Design the piece that carries a track sprocket's two discs on a gearmotor shaft. Distances run outward from the frame plate's outer face. The shaft is 4 mm in diameter, 3.5 mm over its flat, and ends at 11.5 mm; the flat runs from 0.5 mm to the tip. The inner disc lies from 12.5 to 14.5 mm and has a 12.2 mm bore with a flat 5.1 mm from the axis. The outer disc starts at 42.5 mm, is 2 mm thick and has a central hole for an M4 × 16 screw.

The stalled motor gives 0.93 N m, with a track pull of 37 N midway between the discs. Spacers between the discs leave a radius of 7.5 mm free. The sprocket must come into line without measuring and come off for repair. 4,000 a year.

The inner disc's bore suggests 12 mm bright bar, so the outside needs no turning. It is 6061-T6, turned at both ends, then milled and tapped.

The hub is 40 mm long and starts 2.5 mm from the plate. Its 4 mm bore is 9 mm deep with a flat floor: pushed home on the shaft's tip, it sets both discs in line by itself. Two M3 set screws, 2.5 and 6.7 mm from the end, bear on the shaft's flat. The flat lies 4.5 mm below the hub's surface, so 4 mm screws do not stand out.

From 9.8 mm beyond the hub's motor end, 12.3 mm from the plate, a flat is milled 5 mm from the axis. It turns the inner disc, and the step where it begins stops that disc from sliding inward, with 0.2 mm of play. The far end is tapped M4, 16 mm deep, and the screw clamps the outer disc on the end face with 14 mm of thread.

The part in build123d (millimetres):

```python
"""Drive hub. The motor's end stands on z = 0; set screws and flat face +x."""

import math
from build123d import *

FRAME_INSIDE = 88
DISC_T = 2
SPROCKET_GAP = 28
HUB_D = 12
HUB_SLIP = 0.2
SET_SCREWS = (2.5, 6.7)
HUB_M4_DEPTH = 16
HUB_FLAT = 5  # from the axis; keys the inner disc
CHAMFER = 0.3
TAPS = {2: (1.6, 0.4), 3: (2.5, 0.5), 4: (3.3, 0.7)}  # drill and pitch
SHAFT_D = 4
SHAFT_L = 14.5
HUB_X = 49.5
SPROCKET_X = 59.5
PLATE_X = FRAME_INSIDE / 2
HUB_L = SPROCKET_X + DISC_T + SPROCKET_GAP - HUB_X
HUB_BORE_DEPTH = PLATE_X + SHAFT_L - HUB_X  # for the 4 mm D shaft; pushed home on it, the sprocket is in line with the wheels
HUB_NECK = SPROCKET_X - HUB_X - HUB_SLIP
UP = (Align.CENTER, Align.CENTER, Align.MIN)


def span(x0, x1, y0, y1):
    """A rectangle between two corners."""
    return [(x0, y0), (x1, y0), (x1, y1), (x0, y1)]


def tapped(m, depth):
    """A tapped blind hole from z = 0 upward. It runs on at its drill's size and ends in a 118 degree point."""
    drill, pitch = TAPS[m]
    r, floor = drill / 2, depth + 2 * pitch
    with BuildPart() as hole:
        with BuildSketch(Plane.XZ):
            Polygon((0, 0), (m / 2, 0), (m / 2, depth), (r, depth), (r, floor), (0, floor + r / math.tan(math.radians(59))), align=None)
        revolve(axis=Axis.Z)
    return hole.part


thread = tapped(4, HUB_M4_DEPTH)
with BuildPart() as hub:
    Cylinder(HUB_D / 2, HUB_L, align=UP)
    chamfer(hub.edges().filter_by(GeomType.CIRCLE), CHAMFER)
    Cylinder(SHAFT_D / 2, HUB_BORE_DEPTH, align=UP, mode=Mode.SUBTRACT)
    Cone(SHAFT_D / 2 + CHAMFER, SHAFT_D / 2, CHAMFER, align=UP, mode=Mode.SUBTRACT)
    with Locations(Location((0, 0, HUB_L), (180, 0, 0))):
        add(thread, mode=Mode.SUBTRACT)
    with BuildSketch(Plane.XY.offset(HUB_NECK)):
        Polygon(*span(HUB_FLAT, HUB_D, -HUB_D, HUB_D), align=None)
    extrude(amount=HUB_L, mode=Mode.SUBTRACT)
    with BuildSketch(Plane.YZ):
        with Locations(*[(0, z) for z in SET_SCREWS]):
            Circle(3 / 2)
    extrude(amount=HUB_D, mode=Mode.SUBTRACT)

result = hub.part
```
